A floor scrubber's drain hose is parked upright against its rear skin, and the cleaner pulls it free by hand to empty the tank. Something must hold the hose there while the machine drives.

1. The hose is rubber, 38 mm outside with a 3 mm wall. Its axis stands vertical, 52 mm out from the skin.
2. The skin is flat, with one 5 mm hole for an M4 screw, level with the hose's axis from side to side. The screw's head is 7.6 mm across and must be reached from outside.
3. The hose goes in and comes out straight to the rear, hundreds of times a year.
4. It carries under 1 kg, wet with mild cleaner.
5. 200 machines a year, one each.

The hose must snap in yet come out by hand, so the part is a springy C on a stand-off. PA12 flexes often without cracking and takes the cleaner. At 200 a year, powder printing avoids a mould, and it makes the hollow foot in one piece.

The jaws wrap the 38 mm hose with a wall of 2.5 mm and run about 16° past its middle. Their gap is 36.5 mm, so the hose is squeezed by 1.5 mm on its way through, and its soft wall shares that with the jaws. The jaw ends are round at full thickness, to lead it both ways without scraping.

The foot is a box 26 mm wide and 20 mm high. A 10 mm hole runs through it from the hose's seat, so the screw goes straight in before the hose.

The model, in CadQuery:

```python
"""Drain clip. The jaws keep their full wall to their round ends, which lead the hose in and out."""

import math
import cadquery as cq

BODY_REAR = 370
CLEAR = {3: 3.4, 4: 4.5, 5: 5.5, 6: 6.6, 8: 9}  # ISO 273 medium
TUBE_D = 38
DRAIN_CLIP_WALL, DRAIN_CLIP_MOUTH = 2.5, TUBE_D - 1.5


def polar(radius, angle, centre=(0, 0)):
    return (centre[0] + radius * math.cos(math.radians(angle)), centre[1] + radius * math.sin(math.radians(angle)))


DRAIN_Y = BODY_REAR + 52

reach, jaw_r = DRAIN_Y - BODY_REAR, (TUBE_D + DRAIN_CLIP_WALL) / 2
past_centre = math.degrees(math.acos((DRAIN_CLIP_MOUTH + DRAIN_CLIP_WALL) / 2 / jaw_r))

tube = (0, reach)
inner_r, outer_r = TUBE_D / 2, TUBE_D / 2 + DRAIN_CLIP_WALL
neck_y = reach - math.sqrt(outer_r**2 - 13**2)  # where the foot's sides meet the jaws
tip_x, tip_y = polar(DRAIN_CLIP_WALL / 2, past_centre + 90, polar(jaw_r, past_centre, tube))

# Foot and jaws in one outline
clip = (
    cq.Workplane("XY")
    .moveTo(-13, 0)
    .lineTo(13, 0)
    .lineTo(13, neck_y)
    .threePointArc(polar(outer_r, 0, tube), polar(outer_r, past_centre, tube))
    .threePointArc((tip_x, tip_y), polar(inner_r, past_centre, tube))
    .threePointArc((0, reach - inner_r), polar(inner_r, 180 - past_centre, tube))
    .threePointArc((-tip_x, tip_y), polar(outer_r, 180 - past_centre, tube))
    .threePointArc(polar(outer_r, 180, tube), (-13, neck_y))
    .close()
    .extrude(10, both=True)
)

# Window behind the jaws
window = (
    cq.Workplane("XY")
    .center(0, (3 + reach - 26) / 2)
    .rect(20, reach - 26 - 3)
    .extrude(10, both=True)
    .edges("|Z")
    .fillet(2)
)

# Screw hole, and access for the screw and driver through the jaws
screw = cq.Workplane("XZ").circle(CLEAR[4] / 2).extrude(-3)
access = cq.Workplane("XZ", origin=(0, 4, 0)).circle(10 / 2).extrude(-reach)

result = clip.cut(window).cut(screw).cut(access)
```
